- Heated plate in a thermal cycler's lid. It presses 96 tube caps down and keeps them hot enough to stay dry inside.
- Datum: centre of the face that meets flat caps; heights are above it.
- Caps: 12 x 8 at 9 mm pitch, flat or domed. Leave 3 mm above the face for a plate's raised rim, outside 116 x 75. Plate outline 127.76 x 85.48.
- Heater: foil 110 x 69, 80 W, stuck on the back, with 12.5 mm holes at x ±27, y ±18.
- At those places: 9.5 mm springs standing at height 16, and M5 shoulder screws reaching 9.5 mm in.
- Stop: carrier legs at x ±67.5 to 70, y 6 to 25 on either side, height 8.8; contact after 5.8 mm of travel.
- Clear over that travel, places given with the platen down: the lid's bushes, 12 mm, centred at y 0, height 16, from x ±66.5 outward; a release nut, 10 mm over its flange, at x 65.9 to 70.5, y 35.5, height 14.7.
- With no plate, the platen must land on corner guides (128.4 x 86.2 inside, 2.5 wide, tops at -7) and be pushed back 1 mm, so that its springs hold the lid's handle shut, just past centre.
- The rim works in the skirt's 138 x 96 opening, whose top is at -1. The lid's bottom goes on over the whole platen, lugs included: opening 140.4 x 98.4.
- Load 216 N; 105 °C; alcohol wipes.
- 4,000 a year.

The face must be evenly hot over 96 caps, yet the heater has a hole at each screw. Aluminium 3 mm thick carries heat across those holes. Die casting gives the plate, posts, rim and lugs in one piece, and 4,000 a year pays for the die.

The pad is 116 x 75 mm and stands 3 mm proud, so a plate's rim stays clear. Shallow dimples, 6.2 mm wide and 0.5 mm deep, centre domed caps; each cap gets 216 / 96 = 2.3 N. A recess behind the pad locates the heater.

Four posts, 10.6 mm at the root, lift the springs to their height and give the M5 threads 11 mm of depth without piercing the face.

A rim 1.5 to 2.4 mm thick runs round the edge down to 8 mm below the face. It clears a plate by at least 0.7 mm a side and lands on the corner guides when the block is empty, 1 mm early, so the springs still hold the handle shut. Lugs on the short sides reach under the carrier's legs as the stop.

The model, in build123d:

```python
"""Platen. The brief's datum lies at (0, 63, 160) here, z up. The pad stands 3 proud of the flange, clear of a plate's raised rim; the heater lies in the hollow behind it."""

from build123d import *

DRAFT = 0.6
BLOCK_Y = 63
PITCH = 9
GUIDE_Z = 153
PLATEN, PLATEN_FACE, PLATEN_BACK, PLATEN_FLANGE, PAD = (134, 94.5), 160, 163, 1.5, (116, 75)
PLATEN_RIM = GUIDE_Z - 1  # over an empty block the rim lands on the corner guides, so that the springs still hold the handle past centre
DIMPLE_D, DIMPLE_DEPTH = 6.2, 0.5
POSTS = [(x, BLOCK_Y + y) for y in (-2 * PITCH, 2 * PITCH) for x in (-3 * PITCH, 3 * PITCH)]
CARRIER_X = 70
POST_TOP = 176
POST_THREAD = 11
THREAD_PITCH = {3: 0.5, 4: 0.7, 5: 0.8}
CUT = Mode.SUBTRACT
STACK = (0, BLOCK_Y)


def pad(size, start, end, at=(0, 0), r=0, draft=DRAFT, on=Plane.XY):
    """A block (width, length) or a post (diameter) that has its size at height start and narrows toward end."""
    with BuildPart() as block:
        with BuildSketch(Plane(on.from_local_coords((*at, start)), on.x_dir, on.z_dir * (1 if end > start else -1))):
            if not isinstance(size, tuple):
                Circle(size / 2)
            elif r:
                RectangleRounded(*size, r)
            else:
                Rectangle(*size)
        extrude(amount=abs(end - start), taper=draft)
    return block.part


def tapped(d, start, end, at=(0, 0)):
    """A blind thread, with the drilled hole running on two pitches."""
    return pad(d, start, end, at, draft=0) + pad(d - THREAD_PITCH[d], start, end + (2 if end > start else -2) * THREAD_PITCH[d], at, draft=0)


def grown(size, by):
    return tuple(s + 2 * by for s in size[:2])


top = PLATEN_BACK + PLATEN_FLANGE
with BuildPart() as platen:
    add([pad(PLATEN, PLATEN_BACK, end, STACK, 2, 1.5) for end in (PLATEN_RIM, top)])
    add([pad((2 * CARRIER_X - 0.6, 10), PLATEN_BACK, PLATEN_BACK - 2.2, (0, BLOCK_Y + y), 2, 1.5) for y in (-17, 17)])  # stop lugs
    hollow = pad(grown(PLATEN, -1.8), PLATEN_RIM, PLATEN_BACK, STACK, 1.5, 3)
    add([hollow.fillet(0.8, hollow.edges().group_by(Axis.Z)[-1]), pad(grown(PAD, -2), top, PLATEN_BACK, STACK, 6, 5)], mode=CUT)
    add([pad((6, 84), top, top - 1, (s * (PLATEN[0] / 2 + 1.5), BLOCK_Y), draft=10) for s in (-1, 1)], mode=CUT)  # clear of bushes and release nut
    with BuildSketch(Plane.XY.offset(PLATEN_FACE)) as face:
        with Locations(STACK):
            Rectangle(*PAD)
        chamfer(face.vertices(), 4.5)
    extrude(amount=PLATEN_BACK - PLATEN_FACE, taper=-3)
    with Locations(STACK), GridLocations(PITCH, PITCH, 12, 8):  # for domed caps
        add(pad(DIMPLE_D, PLATEN_FACE, PLATEN_FACE + DIMPLE_DEPTH, draft=40), mode=CUT)
    add([pad(4.8, PLATEN_FACE, PLATEN_FACE + 0.2, at, draft=0) for at in POSTS], mode=CUT)
    add([pad(10.6, PLATEN_BACK, POST_TOP, at, draft=2) for at in POSTS])
    fillet(platen.edges().filter_by(GeomType.CIRCLE).filter_by(lambda e: abs(e.radius - 5.3) < 0.01), 0.6)
    add([tapped(5, POST_TOP, POST_TOP - POST_THREAD, at) for at in POSTS], mode=CUT)

result = platen.part
```
